Two gears keep the lobes of a Roots vacuum booster apart. This one sits on the motor-driven rotor; we build 200 a year. It turns an equal gear on a parallel shaft, 168 mm away, at exactly 1:1 and 2,930 rpm. The lobes pass each other at 0.4 mm, so total backlash is to be 0.1 mm, half of it from each gear. Timing is adjusted in the other gear.

Distances from the bearing's inner ring, outward:
- The 49.99 mm shaft ends at 47 mm. Its 14 x 9 x 36 key is centred at 24 mm.
- A 66 mm washer and an M16 screw clamp the gear against the bearing.
- Fixed screw heads reach out to 14.3 mm, within 70 mm of the axis.
- A splash disc, 212 mm across with a 72.3 mm bore, goes on the outer side with five M8 screws on a 91 mm circle. It overlaps the other gear.

The torque is 36 N·m. Oil is splashed on, under vacuum.

As the timing is set elsewhere, teeth and hub can be one piece of 42CrMo4. It is turned, ground in the bore and hobbed. Nitriding comes last because it hardly distorts the finished teeth.

Fifty-four teeth of module 3 give a 162 mm pitch circle; a helix of 15.4° brings it to the 168 mm centres. Each tooth is 0.05 mm thin for backlash.

The teeth are 24 mm wide. The force on them is 36,000 / 84 = 429 N, and 429 / (24 x 3) = 6 MPa before the form factor, so strength is ample.

Along the shaft, a 66 mm neck holds the teeth 17 mm from the bearing, 2.7 mm clear of the fixed screw heads. The teeth end at 41 mm and the disc's seat is at 45, so the disc runs 4 mm clear of the other gear's teeth. A short 72 mm pilot centres the disc. The hub is 49 mm long and stands past the shaft's end, so the washer clamps the hub and not the shaft.

The part in CadQuery (millimetres):

```python
"""Drive gear."""

from math import acos, cos, degrees, pi, radians, sin, sqrt, tan
import cadquery as cq

CENTRES = 168
HALF_C = CENTRES / 2
HUB_BORE = 50
SNUG = 0.01
ABUTMENT_D = 66
HUB_D, HUB_NECK, GEAR_FACE, HUB_L, HUB_CIRCLE, HUB_TAPS = 110, 17, 45, 49, 91, (17, 21)
PILOT_D = 72
KEY_W = 14
KEYWAY_TO = 28.8
MODULE, TEETH, PRESSURE_ANGLE, BACKLASH = 3, 54, 20, 0.05  # ISO 1328 grade 6; the backlash comes off each gear
HELIX = degrees(acos(MODULE * TEETH / CENTRES))
TEETH_END = GEAR_FACE - 4


def polar(r, angle, about=(0, 0)):
    return about[0] + r * cos(radians(angle)), about[1] + r * sin(radians(angle))


def circle_of(d, count, start=0):
    return [polar(d / 2, start + k * 360 / count) for k in range(count)]


HUB_SCREWS = circle_of(HUB_CIRCLE, 5, 36)


def turned(profile):
    """A solid of revolution about z, from (diameter, z) corners."""
    return cq.Workplane("XZ").polyline([(d / 2, z) for d, z in profile]).close().revolve(360, (0, 0), (0, 1))


def tapped(d, pitch, thread, depth):
    """A tapped hole over its core drill, from z = 0 down."""
    core = round(d - pitch, 1)
    return turned([(0, 0), (0, -depth - 0.3 * core), (core, -depth), (core, -thread), (d, -thread), (d, 0)])


def hub_section(face):
    """The gear's hub: a neck against the bearing, a flange up to face, and a pilot for the splash disc."""
    bore, pilot = HUB_BORE, PILOT_D - SNUG
    return [(bore, 1), (bore + 2, 0), (ABUTMENT_D, 0), (ABUTMENT_D, HUB_NECK), (HUB_D, HUB_NECK), (HUB_D, face), (pilot, face),
            (pilot, HUB_L - 0.5), (pilot - 1, HUB_L), (bore + 2, HUB_L), (bore, HUB_L - 1)]


def make_hub(face):
    keyway = cq.Workplane("XY").box(KEYWAY_TO, KEY_W, HUB_L, centered=(False, True, False))
    hub = turned(hub_section(face)).cut(keyway)
    screw_hole = tapped(8, 1.25, *HUB_TAPS)
    for x, y in HUB_SCREWS:
        hub = hub.cut(screw_hole.translate((x, y, face)))
    return hub


def toothed_disc(hand):
    """The helical teeth of a timing gear; hand is 1 for right, -1 for left."""
    face = TEETH_END - HUB_NECK
    base = HALF_C / sqrt(1 + (tan(radians(PRESSURE_ANGLE)) / cos(radians(HELIX))) ** 2)
    radii = [HALF_C + k * MODULE for k in (-1.25, 0, 1)]
    involute = lambda r: tan(acos(base / r)) - acos(base / r)
    half = [degrees(pi / 2 / TEETH - BACKLASH / CENTRES + involute(HALF_C) - involute(r)) for r in radii]
    flanks = [[polar(r, 360 * k / TEETH + side * a) for r, a in zip(radii, half)][::-side] for k in range(TEETH) for side in (-1, 1)]
    teeth = cq.Workplane("XY", origin=(0, 0, HUB_NECK)).moveTo(*flanks[0][0])
    for flank, following in zip(flanks, flanks[1:]):
        teeth = teeth.threePointArc(flank[1], flank[2]).lineTo(*following[0])
    teeth = teeth.threePointArc(flanks[-1][1], flanks[-1][2]).close()
    twist = hand * degrees(face * tan(radians(HELIX)) / HALF_C)
    return teeth.twistExtrude(face, twist)


result = (
    toothed_disc(1)
    .faces(">Z").workplane().hole(HUB_D - 2)
    .union(make_hub(GEAR_FACE))
)
```
